One hundred of these a year steady the wrist of a robot arm, where the hand's joint swings 60° each way about a cross axis and is driven from the far side only. Taking that axis as origin, x toward the hand and z = 0 on the mounting pad, the piece holds a pressed-in acetal bush of 47 mm outside diameter, with a 0.7 mm collar on the pad side that keeps it from creeping out, that runs on a journal ending 4 mm behind the pad plane with about 0.16 mm of play, and it lies on a pad from x = 34 to 54 with M3 threads at x = 38 and 47, y = 0 and ±10. The bush brings up to 250 N in the plane of the piece, a cable bundle 2.7 mm thick must pass through the piece and be tied down near x = 31, and its loop sweeps over the outer face, where nothing may stand proud.

The journal ends 4 mm behind the pad, so a plate 4 mm thick finishes flush with it. I mill it from 6061-T6.

Its round head is 52 mm across, which leaves a 2.5 mm ring about the bush. A 250 N pull splits over two ring sections of 2.5 × 4 mm and gives 12.5 MPa. That is the tension alone, and so thin a ring also bends. Free, it would reach 250 × 24.75 / π / 4.17 = 470 MPa, past the 276 MPa at which 6061-T6 yields. But the journal keeps it round: the ring's sides close the 0.08 mm of play at about 28 N, when the bending is about 50 MPa. The other 222 N still bend the ring, though held at its sides it bends only about half as much as a free one: 0.15 × 222 × 24.75 / 4.17 = 200 MPa. With the tension that makes some 260 MPa at the worst, just under yield. The true stress is lower, for the journal spreads the pull and the arm stiffens the ring, but the ring holds only as long as the play stays small. The seat goes straight through, with a small chamfer at the front to start the bush.

Six countersunk M3 screws lie flush, so the cable loop has nothing to catch on. Countersunk heads also fix the plate's position, and there is no adjustment. The bush's 0.16 mm of play therefore has to absorb the error between seat and screws, which may be up to 0.08 mm.

A cross slot of 18 × 6 mm at x = 30.5 lets the cable bundle through and takes its tie. It leaves 4 mm of metal to the bush's seat. The arm is 30 mm wide and ends at x = 53, within the pad.

The part in CadQuery (millimetres):

```python
"""Wrist rear cheek."""

import math
import cadquery as cq

J6_TO_J7 = 57
WRIST_OUT = 27
LEAD = 0.3
CLEARANCE = {1.6: 1.8, 2: 2.3, 2.5: 2.8, 3: 3.4, 4: 4.5, 5: 5.5, 8: 9}
SUNK_HEAD = 2.24  # ISO 10642, in diameters


def grid(xs, ys):
    return [(x, y) for x in xs for y in ys]


PAD_SCREW, PAD_HOLES = 3, grid((-19, -10), (-17, -27, -37))
TONGUE = 4
WRIST_BUSH = (44, 47, 0.7)
WRIST_CHEEK_HALF, WRIST_CHEEK_END, WRIST_WINDOW = 15, J6_TO_J7 - 4, (28.5, 8, 18)


def cheek_outline(head, half, end):
    """A round head on the joint's axis, with an arm along +X."""
    r, blend = head / 2, head
    blend_x = math.sqrt((r + blend) ** 2 - (half + blend) ** 2)
    x, y = (c * r / (r + blend) for c in (blend_x, half + blend))
    return (
        cq.Workplane("XY")
        .moveTo(end, -half)
        .lineTo(end, half)
        .lineTo(blend_x, half)
        .tangentArcPoint((x, y), relative=False)
        .threePointArc((-r, 0), (x, -y))
        .tangentArcPoint((blend_x, -half), relative=False)
        .close()
    )


def wrist_cheek_holes(points=PAD_HOLES):
    return [(J6_TO_J7 + x, WRIST_OUT + z) for x, z in points]


seat = WRIST_BUSH[1]
part = cheek_outline(seat + 5, WRIST_CHEEK_HALF, WRIST_CHEEK_END).extrude(-TONGUE)

# seat of the bush, with its lead
part = part.faces(">Z").workplane(origin=(0, 0, 0)).hole(seat)
part = part.faces(">Z").edges(cq.selectors.RadiusNthSelector(0)).chamfer(LEAD)

# end corners and window
part = part.edges("|Z").edges(">X").fillet(4)
part = (
    part.faces(">Z")
    .workplane(origin=(0, 0, 0))
    .center(WRIST_WINDOW[0] + 2, 0)
    .slot2D(WRIST_WINDOW[2], 6, 90)
    .cutThruAll()
)

# screws, sunk from below
part = (
    part.faces("<Z")
    .workplane(origin=(0, 0, 0))
    .pushPoints(wrist_cheek_holes())
    .cskHole(CLEARANCE[PAD_SCREW], SUNK_HEAD * PAD_SCREW, 90)
)

result = part
```
